In the nose of a toy camera quadcopter that flies into walls, this piece holds the camera and keeps knocks off its lens. Along the lens axis, from the front face of the body's split collar (5.1 mm bore, 6.8 mm outside), the camera's 3 mm barrel ends 1.6 mm ahead, its domed glass 2.05 mm ahead, and its 4.6 mm square base begins 2.05 mm behind. A blow on the nose must go into the collar and not through the camera to the board behind; 100,000 are needed a year.

A blow has to meet plastic before glass, so the head reaches 2.5 mm ahead of the collar, 0.45 mm beyond the dome. It is 5.7 mm across, and its shoulder overlaps the 5.1 mm bore by about 0.3 mm all round. That shoulder passes the blow into the collar.

Behind it a 5 mm neck lies in the bore with 0.1 mm of play and ends where the camera's base begins. The camera is glued in from behind. Its square base is wider across the corners than the bore, so the pair can't pull out forwards.

ABS is injection moulded along the lens axis and parted at the shoulder. The bore starts at 3.02 mm in front and opens by 0.6° a side toward the back, which both releases the core and guides the barrel in. Its ends have 0.2 mm chamfers, and the front rim is rounded to 0.3 mm.

CAD program (FreeCAD, mm):

```python
"""Lens bezel, drawn in the aircraft's axes: the lens axis runs along y at z = 15 and looks toward -y, and the collar's front face is at y = -15.9."""

import math
import FreeCAD as App
import Part
from FreeCAD import Vector

BORE_DRAFT = 0.6
SEAM = 15
COLLAR_Y = -15.9
BEZEL_D, BEZEL_Y, BEZEL_EDGE = 5.7, -18.4, 0.2
NECK_D = 5
BEZEL_BACK = -13.85
LENS_D = 3


def lean(height, angle):
    return abs(height) * math.tan(math.radians(angle))


def rod_y(d, front, back, taper):
    """A round on the lens axis, d at its front, which widens by its draft toward the back."""
    height = back - front
    return Part.makeCone(d / 2, d / 2 + lean(height, taper), height, Vector(0, front, SEAM), Vector(0, 1, 0))


bezel = rod_y(BEZEL_D, BEZEL_Y, COLLAR_Y, BORE_DRAFT)
front_edge = min(bezel.Edges, key=lambda e: e.CenterOfMass.y)
bezel = bezel.makeFillet(0.3, [front_edge])
bezel = bezel.fuse(rod_y(NECK_D, COLLAR_Y, BEZEL_BACK, -BORE_DRAFT)).removeSplitter()
bezel = bezel.cut(rod_y(LENS_D + 0.02, BEZEL_Y, BEZEL_BACK, BORE_DRAFT))
bore_edges = [e for e in bezel.Edges if isinstance(e.Curve, Part.Circle) and e.Curve.Radius < LENS_D / 2 + 0.1]
bezel = bezel.makeChamfer(BEZEL_EDGE, bore_edges)

result = bezel
Part.show(result)
```
